- Guides the two jaws of a small pneumatic gripper and closes its cylinder from below. 3,000 a year.
- Datum: middle of the underside; X along jaw travel, Z up.
- Crossed rollers, 1.5 × 1.4 mm, run along both walls at Y ±5.3, Z 2.1 and 7.0. Filled rows enter from −X; roller centres stay within 6.6 mm of the middle. Preload spreads the walls with roughly 100 N.
- Jaws fill Y ±5.0 up to Z 8.6; their lips, below Z 0.5, reach ±5.5 and their end plates ±5.4. A hook, 4.0 × 6.4 mm, rises between them to Z 9.6.
- Cylinder block on top at Z 12.8: oval mouth 14.6 × 9.6 mm, 8 bar, 0.8 mm O-ring cord. M1.6 screws at (7.7, 5.7) and (−7.7, −5.7); 2 mm dowels on the other diagonal.
- Rod bush at the centre: 4.5 mm shank, 2.8 mm long.
- Side mounting: two M2 screws through along Y, X ±4, Z 10.5.
- Outside: at most 22 × 18 mm. Smallest profile wheel: 6 mm.

The rollers need hard, true tracks and stiff walls, so this is one U-section milled from 16MnCr5, case-hardened inside, ground and blackened. One piece keeps both walls tied through the floor against the preload.

The channel is 11.2 mm wide and 8.8 mm deep in a body of 20 × 16 mm, which leaves walls of 2.4 mm. Outside flutes 0.7 mm deep take off about a gram, but leave only 0.8 mm behind the raceways at their deepest.

The raceways open at −X with ramps for the filled rows. At +X they stop 0.5 mm inside the face. The ground track ends 7 mm from the middle, past the last roller, and the flanks then fall back 0.1 mm so that the 6 mm wheel can run out.

A pocket in the floor, 4.6 × 8 mm and up to Z 10, clears the raised hook and leaves 2.8 mm for the bush. The top face has an oval groove 0.6 mm deep, which squeezes the 0.8 mm cord by a quarter.

CAD program (CadQuery, mm):

```python
"""Guide housing. Steel U-section: raceways in both walls, rod bush in the floor, body seal on the joint face."""

import math
import cadquery as cq

M1_6, M2, M3, M4 = 1.6, 2, 3, 4
PITCH = {M1_6: 0.35, M2: 0.4, M3: 0.5, M4: 0.7}
TAP_DRILL = {M1_6: 1.25, M2: 1.6, M3: 2.5, M4: 3.3}
DRILL_POINT = 140
EDGE = 0.2  # broken edges
LEAD_IN = 0.3
BODY_W, BODY_D, HOUSING_H = 20.0, 16.0, 12.8
CORNER = 0.3
CHANNEL_W, CHANNEL_H = 11.2, 8.8
RIM_OUT, RIM_IN = 1.0, 0.7  # chamfers along the walls
FLUTES, FLUTE_PITCH, FLUTE_W, FLUTE_H, FLUTE_DEPTH = 4, 5.0, 3.4, 7.4, 0.7
FLUTE_CORNER, FLUTE_FILLET, FLUTE_RIM = 1.5, 0.5, 0.15
MOUNT_D, MOUNT_SINK, MOUNT_PITCH, MOUNT_Z = 2.2, 2.7, 8.0, 10.5  # side mounting, for M2 screws
HOOK_ROOM_W, HOOK_ROOM_D, HOOK_ROOM_Z, HOOK_ROOM_R = 4.6, 8.0, 10.0, 1.1
BUSH_SEAT = 4.5  # H7
FACE_GROOVE_R, FACE_GROOVE_W, FACE_GROOVE_DEPTH = 5.55, 1.1, 0.6
CORNER_X, CORNER_Y = 7.7, 5.7  # body screws on one diagonal, dowels on the other
BODY_SCREWS = [(CORNER_X, CORNER_Y), (-CORNER_X, -CORNER_Y)]
DOWELS = [(CORNER_X, -CORNER_Y), (-CORNER_X, CORNER_Y)]
DOWEL_D = 2.0
DOWEL_SEAT = 2.2
DOWEL_DRILL, DOWEL_DRILL_DEPTH = 1.8, 2.7
BODY_THREAD_DEPTH = 2.6
BUSH_SHANK = HOUSING_H - HOOK_ROOM_Z
ROLLER_D = 1.5
RACE_GAP = 0.6  # between the two faces that a row runs in
WALL_ROWS = (2.1, 7.0)
RACE_END = 7.0  # of the ground raceways toward +X; the last roller's centre stays below 6.6
RUN_OUT_END, RUN_OUT_R, RUN_OUT_PAST = 9.5, 1.0, 0.1  # beyond it both flanks fall back, so that a wheel of 6 runs out
RAMP_L, RAMP_DEPTH = 0.8, 0.2  # lead-in at each open end of a raceway
RELIEF_W, RELIEF_PAST, RELIEF_R = 0.4, 0.1, 3.0  # grinding relief at the root of each raceway
ROW_Y = (CHANNEL_W - RACE_GAP) / 2
VEE = ROLLER_D / math.sqrt(2)  # from a row's centre to the root of its groove
BORE_L = 14.0
BORE_W = 9.0


def drill_depth(d, depth):
    """How deep the tap drill's full diameter goes for a blind thread of that depth."""
    return math.ceil(20 * (depth + 1.55 * PITCH[d])) / 20


def point_length(d):
    return d / 2 / math.tan(math.radians(DRILL_POINT / 2))


def stepped(sink, d, depth, drill, drilled):
    """A blind hole down from z = 0: 90 degree countersink, bore, and the drill with its point beyond it."""
    return (
        cq.Workplane("XZ")
        .polyline([
            (0, 0),
            (sink / 2, 0),
            (d / 2, -(sink - d) / 2),
            (d / 2, -depth),
            (drill / 2, -depth),
            (drill / 2, -drilled),
            (0, -drilled - point_length(drill)),
        ])
        .close()
        .revolve(360, (0, 0, 0), (0, 1, 0))
    )


def tapped(d, depth):
    """A blind tapped hole down from z = 0: countersink, thread and the tap drill beyond it."""
    return stepped(d + EDGE, d, depth, TAP_DRILL[d], drill_depth(d, depth))


def dowel_seat():
    """A reamed blind hole down from z = 0, with its lead-in."""
    return stepped(DOWEL_D + 2 * LEAD_IN, DOWEL_D, DOWEL_SEAT, DOWEL_DRILL, DOWEL_DRILL_DEPTH)


def race_mouth(y, z):
    """The ramps on which rollers enter a raceway, from the -X end about the row's centre."""
    return (
        cq.Workplane("YZ", origin=(-BODY_W / 2, y, z))
        .polygon(4, 2 * (VEE + RAMP_DEPTH))
        .workplane(offset=2 * RAMP_L)
        .polygon(4, 2 * (VEE - RAMP_DEPTH))
        .loft()
    )


def rounded(w, h, r):
    return cq.Sketch().rect(w, h).vertices().fillet(r)


wall = CHANNEL_W / 2
housing = (
    cq.Workplane("XY")
    .box(BODY_W, BODY_D, HOUSING_H, centered=(True, True, False))
    .edges("|Z")
    .chamfer(CORNER)
    .faces(">Z")
    .edges()
    .chamfer(EDGE)
)

# Channel, and the chamfers along both walls
channel = (
    cq.Workplane("YZ")
    .polyline([
        (-wall - RIM_IN, 0),
        (wall + RIM_IN, 0),
        (wall, RIM_IN),
        (wall, CHANNEL_H),
        (-wall, CHANNEL_H),
        (-wall, RIM_IN),
    ])
    .close()
    .extrude(BODY_W / 2, both=True)
)
rim = (
    cq.Workplane("YZ")
    .polyline([(BODY_D / 2 - RIM_OUT, 0), (BODY_D / 2, 0), (BODY_D / 2, RIM_OUT)])
    .close()
    .extrude(BODY_W / 2, both=True)
)
housing = housing.cut(channel).cut(rim).cut(rim.mirror("XZ"))

# Flutes
flute_rim = (
    cq.Workplane("XZ", origin=(0, -BODY_D / 2, 0))
    .placeSketch(
        rounded(FLUTE_W + 2 * FLUTE_RIM, 2 * (FLUTE_H + FLUTE_RIM), FLUTE_CORNER + FLUTE_RIM),
        rounded(FLUTE_W - 2 * FLUTE_RIM, 2 * (FLUTE_H - FLUTE_RIM), FLUTE_CORNER - FLUTE_RIM).moved(
            cq.Location(cq.Vector(0, 0, -2 * FLUTE_RIM))
        ),
    )
    .loft()
)
flute = (
    cq.Workplane("XZ", origin=(0, -BODY_D / 2, 0))
    .rect(FLUTE_W, 2 * FLUTE_H)
    .extrude(-FLUTE_DEPTH)
    .edges("|Y")
    .fillet(FLUTE_CORNER)
    .faces(">Y")
    .edges()
    .fillet(FLUTE_FILLET)
    .union(flute_rim)
)
flutes = (
    cq.Workplane("XY")
    .rarray(FLUTE_PITCH, 1, FLUTES, 1)
    .eachpoint(lambda loc: flute.val().moved(loc), True)
)
housing = housing.cut(flutes).cut(flutes.rotate((0, 0, 0), (0, 0, 1), 180))

# Side mounting holes
for way in (1, -1):
    face = cq.Workplane(cq.Plane((0, way * BODY_D / 2, MOUNT_Z), (1, 0, 0), (0, way, 0)))
    housing = (
        housing.copyWorkplane(face)
        .rarray(MOUNT_PITCH, 1, 2, 1)
        .cskHole(MOUNT_D, MOUNT_SINK, 90, BODY_D / 2)
    )

# Raceways: a lead-in at the -X end, a run-out for the wheel at the +X end
first, last = RACE_END + RUN_OUT_R, RUN_OUT_END - RUN_OUT_R
for way in (1, -1):
    for z in WALL_ROWS:
        flank = cq.Plane((0, way * (ROW_Y + VEE), z), (way, 0, 0), (0, -way, -1))
        for start, end, past in ((-BODY_W, first, 0), (first, last, RUN_OUT_PAST)):
            housing = housing.cut(
                cq.Workplane(flank)
                .workplane(offset=-past)
                .center(way * (start + end) / 2, RUN_OUT_R - past)
                .slot2D(end - start + 2 * RUN_OUT_R, 2 * RUN_OUT_R)
                .extrude(ROLLER_D + past)
            )
        relief = (
            cq.Workplane("XY", origin=(0, 0, z))
            .center((RACE_END - BODY_W) / 2, way * (ROW_Y + VEE + RELIEF_PAST - RELIEF_R))
            .slot2D(RACE_END + BODY_W + 2 * RELIEF_R, 2 * RELIEF_R)
            .extrude(RELIEF_W / 2, both=True)
        )
        housing = housing.cut(relief).cut(race_mouth(way * ROW_Y, z))

# Room for the hook
hook_room = (
    cq.Workplane("XY", origin=(0, 0, CHANNEL_H))
    .rect(HOOK_ROOM_W, HOOK_ROOM_D)
    .extrude(HOOK_ROOM_Z - CHANNEL_H)
    .edges("|Z")
    .fillet(HOOK_ROOM_R)
)
housing = housing.cut(hook_room)

# Joint face: seal groove, bush seat, screw threads and dowel seats
joint = cq.Workplane("XY", origin=(0, 0, HOUSING_H))
groove_out = 2 * FACE_GROOVE_R + FACE_GROOVE_W
groove_in = 2 * FACE_GROOVE_R - FACE_GROOVE_W
housing = (
    housing.copyWorkplane(joint)
    .slot2D(BORE_L - BORE_W + groove_out, groove_out)
    .slot2D(BORE_L - BORE_W + groove_in, groove_in)
    .cutBlind(-FACE_GROOVE_DEPTH)
)
housing = housing.copyWorkplane(joint).cskHole(BUSH_SEAT, BUSH_SEAT + 2 * LEAD_IN, 90, BUSH_SHANK)
thread = tapped(M1_6, BODY_THREAD_DEPTH).val()
seat = dowel_seat().val()
housing = housing.cut(joint.pushPoints(BODY_SCREWS).eachpoint(lambda loc: thread.moved(loc), True))
housing = housing.cut(joint.pushPoints(DOWELS).eachpoint(lambda loc: seat.moved(loc), True))

result = housing
```
